Each folding blade of a drone's rotor swings on a small pivot between two aluminium bars. We need that pivot.

The datum is the top of the lower bar. This bar has an 11 mm hole, 4 mm deep, with a 0.3 mm chamfer round its mouth. The upper bar is 9 mm thick and has an 11 mm hole right through. Between them lie the blade's root, 13.9 mm thick with a 15 mm bore, and a 1 mm plastic washer on each side of it.

An M8 bolt runs up through everything, and its nut is tightened to 10 kN. However tight it is, the blade must still swing freely by 91 degrees each way, with no more than about 0.1 mm of play up and down. At full speed the blade pulls outward with 6.3 kN.

It works in spray without grease. 12,000 a year.

The nut's force must bypass the blade, so the pivot is a stepped sleeve that the two bars clamp. It is turned from 303 stainless bar and passivated for the wet.

Blade and washers add up to 15.9 mm. The middle of the sleeve is 16 mm long, which leaves the 0.1 mm of play whatever the nut does. It is 14.94 mm across, to turn in the blade's 15 mm bore. The 10 kN passes through its shoulders. The lower one has the smaller contact, about 70 mm², and sees some 140 MPa.

A spigot of 10.98 mm at each end sits in the bars and carries the blade's pull, so the bolt isn't sheared. Round the 8.4 mm bore each has 39 mm²: 6300 / (2 x 39) = 80 MPa.

The lower spigot is 3.7 mm long and the upper 8.5 mm. Both end short of their holes' depth, so only the shoulders touch. Small chamfers lead them in.

CAD program (build123d, mm):

```python
"""Blade sleeve. The nut's 10 kN go through its shoulders (140 MPa) and leave blade and washers 0.1 of play. Its spigots take the blade's pull of 6.3 kN in double shear (80 MPa)."""

import math
from build123d import *

JOURNAL, SLEEVE_SPIGOT, SPIGOT_SINK = 15, 11, 4  # the blade's sleeve
BLADE_BOLT = 8
CLAMP_TOP = 126
ROOT_T = 14
BAR_T = 9
BAR_Z = CLAMP_TOP + ROOT_T + 2
SIDE = Plane.XZ


def sin(angle):
    return math.sin(math.radians(angle))


def tan(angle):
    return math.tan(math.radians(angle))


def outline(corners):
    """A face through corners (x, y) or (x, y, radius)."""
    if sum(a[0] * b[1] - a[1] * b[0] for a, b in zip(corners, [*corners[1:], corners[0]])) < 0:
        corners = corners[::-1]
    points, ends, edges = [Vector(*c[:2]) for c in corners], [], []
    for k, (corner, p) in enumerate(zip(corners, points)):
        if len(corner) < 3:
            ends.append((p, p))
            continue
        a, b = (points[k - 1] - p).normalized(), (points[(k + 1) % len(points)] - p).normalized()
        half, r = a.get_angle(b) / 2, corner[2]
        ends.append((p + a * (r / tan(half)), p + b * (r / tan(half))))
        edges.append(Edge.make_three_point_arc(ends[-1][0], p + (a + b).normalized() * (r / sin(half) - r), ends[-1][1]))
    edges += [Edge.make_line(u[1], v[0]) for u, v in zip(ends, ends[1:] + ends[:1]) if (u[1] - v[0]).length > 1e-6]
    return Face(Wire(edges))


def turned(profile, mode=Mode.ADD):
    """Revolves corners (radius, z) about z."""
    return revolve(SIDE * outline(profile), Axis.Z, mode=mode)


def sleeve_end(shoulder, long):
    """A spigot of the blade's sleeve, from its end to the journal."""
    r, way = SLEEVE_SPIGOT / 2 - 0.01, math.copysign(0.4, long)
    return [(r - 0.4, shoulder + long), (r, shoulder + long - way), (r, shoulder), (JOURNAL / 2 - 0.03, shoulder)]


BLADE_SLEEVE_ENDS, BLADE_SLEEVE_BORE = (sleeve_end(0, 0.3 - SPIGOT_SINK), sleeve_end(BAR_Z - CLAMP_TOP, BAR_T - 0.5)), BLADE_BOLT + 0.4

lower, upper = BLADE_SLEEVE_ENDS
with BuildPart() as part:
    turned([(BLADE_SLEEVE_BORE / 2, lower[0][1]), *lower, *upper[::-1], (BLADE_SLEEVE_BORE / 2, upper[0][1])])

result = part.part
```
